Each side of a gripper's sliding jaw needs a member that ties its cross beam to two guide plates. Datum: the middle of the corner plate; u runs outward along the travel.

- Corner plate, 70 mm wide, at u = 0, with M6 screws at ±17. Second plate, 45 mm wide, at u = -245, with M6 screws 11 mm either side. Both have a groove 35.2 mm high and 2 mm deep, and lie on the outer side.
- Cross beam, 40 mm wide, butts on the inner side at u = 42. Its end has M6 threads 13 mm either side of its middle.
- An 8 mm dowel pin, pressed in at u = -146, catches a fixed block when the jaw is open.
- Side force at the second plate: up to 240 N.
- The guide blocks' lower edges are 19 mm above the grooves' centre line.
- 24 a year.

The side force bends the bar, and the moment passes on past the corner plate to the beam, so the bar's thickness matters most. At the beam's nearer screw the moment is 240 × 245 = 58,800 N mm. The bar is 15 mm thick; less the beam's groove and the sunk head, its section modulus there is about 700 mm³. That gives 84 MPa, which 6061-T6 carries easily.

I saw it from flat bar, 368 mm long, and mill both edges to 35 mm so that it fits the plates' grooves with 0.2 mm of play. It stays 1.5 mm below the guide blocks. Four M6 threads go right through for the plates' screws.

A groove 40.2 mm wide and 2 mm deep across the inner face keeps the beam square. The beam's screws come from the outer side, and the corner plate covers one of them. So their heads are sunk 6.5 mm, and the beam goes on before the plate. The pin's hole is reamed 0.03 mm under size for the press fit.

CAD program (CadQuery, mm):

```python
"""Long side bar."""

import cadquery as cq

BOTH = (-1, 1)
CLEARANCE = {4: 4.5, 5: 5.5, 6: 6.6, 8: 9, 10: 11, 12: 12.5, 16: 17.5}
COUNTERBORE = {4: 8, 5: 10, 6: 11, 8: 14}
LEAD_IN = 0.4
PLATES_U = (23, 0)
RIGHT_STROKE = 100
PLATE_SCREW_U = 17
TRAILING_U = -245
TRAILING_SCREW_U = 11
BAR_H = 35
BAR_T = 15
GROOVE_DEPTH = 2
GROOVE_PLAY = 0.2
GROOVE_LEAD = 0.5
BAR_OUT = 68
LONG_BAR_IN = -300
BEAM_U = 22
BEAM_W = 40
BEAM_SCREW = 13
STOP_SIZE = (44, 50, 35)
ABSORBER_OUT = 20
CATCH_D = 8
DOWEL_PRESS = 0.03


def about(size):
    return -size / 2, size / 2


def groove_outline(edges):
    """Across a groove between two edges, and into it, with a lead-in on each side."""
    flank = lambda edge, out: [(edge + out * GROOVE_LEAD, 0), (edge, GROOVE_LEAD), (edge, GROOVE_DEPTH)]
    return flank(edges[1], 1) + flank(edges[0], -1)[::-1]


BEAM_MIDDLE = BEAM_U + BEAM_W / 2
BEAM_GROOVE = tuple(BEAM_MIDDLE + edge for edge in about(BEAM_W + GROOVE_PLAY))
BAR_BEAM_HOLES = [(0, BEAM_MIDDLE + s * BEAM_SCREW) for s in BOTH]


def plate_threads(u, spread):
    return [(0, u + s * spread) for s in BOTH]


CATCH_U = BEAM_U - ABSORBER_OUT - STOP_SIZE[0] - RIGHT_STROKE - CATCH_D / 2
CATCH_HOLE = CATCH_D - DOWEL_PRESS

groove = cq.Workplane("XY").polyline(groove_outline(BEAM_GROOVE)).close().extrude(BAR_H, both=True)

bar = (
    cq.Workplane("XY")
    .box(BAR_OUT - LONG_BAR_IN, BAR_T, BAR_H, centered=(False, False, True))
    .translate((LONG_BAR_IN, 0, 0))
    .cut(groove)
)

# All holes start on the outer face; local y runs along the bar.
result = (
    bar.copyWorkplane(cq.Workplane("ZX", origin=(0, BAR_T, 0)))
    .pushPoints(BAR_BEAM_HOLES)
    .cboreHole(CLEARANCE[6], COUNTERBORE[6], 6.5)
    .pushPoints(plate_threads(PLATES_U[1], PLATE_SCREW_U) + plate_threads(TRAILING_U, TRAILING_SCREW_U))
    .cskHole(6, 6 + 2 * LEAD_IN, 90)
    # reamed to H7
    .pushPoints([(0, CATCH_U)])
    .cskHole(CATCH_HOLE, CATCH_HOLE + 2 * LEAD_IN, 90)
)
```
